Two racks of module 0.5 and 20° run in opposite directions past a fixed 3 mm hardened pin, and this gear between them makes both jaws of an air gripper move equally. The racks' reference lines lie 3.65 mm either side of the pin's axis; measured from the pocket floor, the racks begin at 0.43 mm, the pin ends at 3.45 mm, and the jaws pass over at 3.6 mm. A stroke is 7 mm in 0.05 s, the load is up to 35 N at one rack, everything is greased, and the jaws must share a middle within a few hundredths of a millimetre; 1,000 a year.

The rack lines fix the tooth count. Fourteen teeth give a pitch radius of 3.5 mm, and a profile shift of 0.3 adds the missing 0.15 mm. The shift also prevents undercut, which 14 teeth at 20° would have without it.

The width is 3.4 mm. It leaves 0.05 mm to the pocket floor and 0.15 mm under the jaws, so the gear needs no clip: floor and jaws hold it on the pin.

Small play matters for the common middle. The bore is honed to 3.02 mm, and the teeth are thinned by only 0.015 mm. The rim between bore and tooth root is 1.5 mm.

The gear is turned from 16MnCr5 bar, hobbed on its bore and case-hardened, because the same teeth work at every stroke. A chamfer on one end of the bore leads it onto the pin.

The part in OpenSCAD (millimetres):

```openscad
// Pinion. Z runs from the end under the jaws to the chamfered end, which faces the pocket floor.

$fn = 96;
eps = 0.01;

MOUTH = 0.4;  // a hole's chamfer, on the diameter
AXLE_D = 3;  // ISO 8734
MODULE = 0.5;
TEETH = 14;
SHIFT = 0.3;
PRESSURE_ANGLE = 20;
BACKLASH = 0.015;  // the backlash comes off pinion and rack alike: 0.03 a mesh
PITCH_RADIUS = MODULE * TEETH / 2;
PINION_D = MODULE * (TEETH + 2 + 2 * SHIFT);
PINION_WIDTH = 3.4;
PINION_BORE = AXLE_D + 0.02;
FLANK_STEPS = 15;

base_radius = PITCH_RADIUS * cos(PRESSURE_ANGLE);
thickness = MODULE * (PI / 2 + 2 * SHIFT * tan(PRESSURE_ANGLE)) - BACKLASH;
half_at_base = (thickness / (2 * PITCH_RADIUS) + tan(PRESSURE_ANGLE)) * 180 / PI - PRESSURE_ANGLE;
roll_at_tip = sqrt(pow(PINION_D / 2 / base_radius, 2) - 1);

// Points up the involute flank of the pinion's tooth on +X.
function tooth_flank(side) = [
    for (k = [0 : FLANK_STEPS])
        let (
            roll = roll_at_tip * sqrt(k / FLANK_STEPS),
            r = base_radius * sqrt(1 + roll * roll),
            a = side * (half_at_base - roll * 180 / PI + atan(roll))
        )
        [r * cos(a), r * sin(a)]
];

module tooth() {
    left = tooth_flank(1);
    right = tooth_flank(-1);
    polygon(concat(
        [[0, 0]],
        right,
        [[PINION_D / 2, 0]],
        [for (i = [FLANK_STEPS : -1 : 0]) left[i]]
    ));
}

module bore() {
    chamfer = (AXLE_D + MOUTH - PINION_BORE) / 2;
    translate([0, 0, -eps])
        cylinder(d = PINION_BORE, h = PINION_WIDTH + 2 * eps);
    translate([0, 0, PINION_WIDTH - chamfer])
        cylinder(r1 = PINION_BORE / 2, r2 = (AXLE_D + MOUTH) / 2 + eps, h = chamfer + eps);
}

difference() {
    linear_extrude(PINION_WIDTH)
        union() {
            circle(PINION_D / 2 - 2.25 * MODULE);
            for (i = [0 : TEETH - 1])
                rotate(i * 360 / TEETH)
                    tooth();
        }
    bore();
}
```
